One wheel in our servo's gear train has an obstacle in its middle, and it's yours to design. Its pin can't reach the floor, so a fixed post carries it.

Heights count from the wheel's underside. The post is 3.8 mm across up to 2.0 mm, then 2.2 mm across up to 2.2 mm. Above it a steel pinion turns on the pin. The pinion's full teeth start at 3.4 mm. Its lower end, the same 11 teeth (module 0.25, 20 degrees, shift +0.35) cut down to 2.9 mm, reaches down to 2.2 mm and must turn with your wheel.

The driving pinion is 5.7 mm away: 11 teeth, module 0.2, 20 degrees, shift +0.35, face from -0.5 to 1.2 mm. The ratio is 46 : 11. Above 1.2 mm, another pinion's teeth come within 3.7 mm of the axis. A gear passes overhead at 3.8 mm.

Torque is 0.025 N m, speed about 1,500 rpm, quantity 100,000 a year.

The teeth are driven low down, but the pinion sits above the post, so the wheel becomes a hat. A toothed brim 0.8 mm thick lies at the bottom. A 5.7 mm hub rises to 3.4 mm and ends in a 1 mm web that holds the pinion.

The hollow is 4.3 mm, which clears the post by 0.25 mm all round and leaves a 0.7 mm wall. Outside, the hub stays 0.85 mm from the neighbouring pinion's teeth. A 0.7 mm radius joins it to the brim. The top leaves 0.4 mm under the gear overhead.

The web's hole copies the pinion's shortened teeth, 0.03 mm tight, so that teeth carry the torque.

I turn it in one piece from drawn brass pinion wire, which comes with its 46 teeth finished. Held by those teeth, the bar lets the hole run true to them. A separate brim and hub would add a joint. The tooth load is only 0.025 N m / 4.6 mm = 5.4 N, light work for brass.

The model, in FreeCAD:

```python
"""Wheel 2. A hat in one piece; its hollow goes over the post of pin B."""

import math
import FreeCAD as App
import Part
from FreeCAD import Vector


def polar(radius, angle):
    return Vector(radius * math.cos(math.radians(angle)), radius * math.sin(math.radians(angle)), 0)


class Teeth:
    def __init__(self, count, module, shift, topped=0, thinned=0.075, angle=20):
        self.count = count
        self.module = module
        self.shift = shift
        self.topped = topped
        self.thinned = thinned
        self.angle = angle


PINION_1, WHEEL_2 = Teeth(11, 0.2, 0.35), Teeth(46, 0.2, -0.35, 0.05)
PINION_2 = Teeth(11, 0.25, 0.35, 0.05)
PINION_3 = Teeth(11, 0.3, 0.2, 0.05, 0.06, 25)
PINION_4 = Teeth(11, 0.4, 0.3, 0, 0.04)
ROOT_ROUND = 0.33  # height of the full round root, in modules
STUB_D = {PINION_1: 2.5, PINION_2: 2.9, PINION_3: 3.3, PINION_4: 4.3}  # shortened teeth that key each pinion in its wheel
STUB_PRESS = {PINION_1: 0.01, PINION_2: 0.03, PINION_3: 0.01, PINION_4: 0.01}  # light on the turned stubs, as their teeth carry the torque; pinion 2's is as moulded
TOOTH_CHAMFER = 0.15
FINE_CHAMFER = 0.08


def tip_d(teeth):
    return teeth.module * (teeth.count + 2 + 2 * teeth.shift - 2 * teeth.topped)


def root_d(teeth):
    return teeth.module * (teeth.count - 2.5 + 2 * teeth.shift)


def base_d(teeth):
    return teeth.module * teeth.count * math.cos(math.radians(teeth.angle))


WHEEL_2_Z = 19.2
WHEEL_2_T = 0.8
HUB_2_TOP = 22.6
HUB_2_D, HUB_2_FLARE, HUB_2_BORE, HUB_2_WEB = 5.7, 0.7, 4.3, 1.0  # hollow of the hub


def half_tooth(teeth, radius):
    """Half the angle that an involute tooth fills at that radius."""
    angle = math.radians(teeth.angle)
    involute = lambda a: math.tan(a) - a
    at_pitch = (math.pi / 2 + 2 * teeth.shift * math.tan(angle) - teeth.thinned) / teeth.count
    return math.degrees(at_pitch + involute(angle) - involute(math.acos(min(base_d(teeth) / 2 / radius, 1))))


def tooth(teeth, k, steps, outside=None):
    """Points of the k-th tooth, the first on +x: up one involute, down the other, and through the round root after it."""
    pitch = 360 / teeth.count
    foot, tip = max(root_d(teeth) / 2 + ROOT_ROUND * teeth.module, base_d(teeth) / 2), (outside or tip_d(teeth)) / 2
    flank = [(r, half_tooth(teeth, r)) for r in (foot + (tip - foot) * (step / steps) ** 1.5 for step in range(steps + 1))]
    rising = [polar(r, k * pitch - half) for r, half in flank]
    falling = [polar(r, k * pitch + half) for r, half in reversed(flank)]
    return rising, falling, [falling[-1], polar(root_d(teeth) / 2, (k + 0.5) * pitch), polar(foot, (k + 1) * pitch - flank[0][1])]


def spline(points):
    curve = Part.BSplineCurve()
    curve.interpolate(points)
    return curve.toShape()


def gear_face(teeth):
    edges = []
    for k in range(teeth.count):
        rising, falling, root = tooth(teeth, k, 6)
        tip = Part.Arc(rising[-1], polar(tip_d(teeth) / 2, k * 360 / teeth.count), falling[0])
        edges += [spline(rising), tip.toShape(), spline(falling), Part.Arc(*root).toShape()]
    return Part.Face(Part.Wire(edges))


def inner_points(arc, steps):
    first, last = arc.FirstParameter, arc.LastParameter
    return [arc.value(first + (last - first) * step / steps) for step in range(1, steps)]


def tooth_corners(teeth, steps, outside=None, tip_steps=1):
    """The same outline as a polygon, with that many steps in each flank and root, and in each tip."""
    corners = []
    for k in range(teeth.count):
        rising, falling, root = tooth(teeth, k, steps, outside)
        tip = Part.Arc(rising[-1], polar((outside or tip_d(teeth)) / 2, k * 360 / teeth.count), falling[0])
        corners += [*rising, *inner_points(tip, tip_steps), *falling, *inner_points(Part.Arc(*root), steps)]
    return corners


def star(pinion):
    """Corners of the hole in a wheel that grips its pinion's stub; its crests follow the stub's round tips."""
    tight = 1 - STUB_PRESS[pinion] / STUB_D[pinion]
    return [Vector(p.x * tight, p.y * tight, 0) for p in tooth_corners(pinion, 3, STUB_D[pinion], tip_steps=6)]


height, tip, hub, hollow = HUB_2_TOP - WHEEL_2_Z, tip_d(WHEEL_2) / 2, HUB_2_D / 2, HUB_2_BORE / 2

# half section on the YZ plane, so that the seam of the revolved faces falls in a gap between teeth
section = [Vector(0, r, z) for r, z in [
    (hub, WHEEL_2_T + HUB_2_FLARE), (hub, height - TOOTH_CHAMFER), (hub - TOOTH_CHAMFER, height), (0, height), (0, height - HUB_2_WEB), (hollow, height - HUB_2_WEB), (hollow, 0),
    (tip + FINE_CHAMFER, 0), (tip + FINE_CHAMFER, WHEEL_2_T - 2 * FINE_CHAMFER), (tip - FINE_CHAMFER, WHEEL_2_T), (hub + HUB_2_FLARE, WHEEL_2_T)]]
sag = HUB_2_FLARE * (1 - math.sqrt(0.5))
flare = Part.Arc(section[-1], Vector(0, hub + sag, WHEEL_2_T + sag), section[0]).toShape()
profile = Part.Face(Part.Wire(Part.makePolygon(section).Edges + [flare]))
body = profile.revolve(Vector(0, 0, 0), Vector(0, 0, 1), 360)

gear = gear_face(WHEEL_2).extrude(Vector(0, 0, height))
corners = star(PINION_2)
hole = Part.Face(Part.makePolygon(corners + corners[:1])).extrude(Vector(0, 0, height))

result = body.common(gear).cut(hole)
Part.show(result)
```
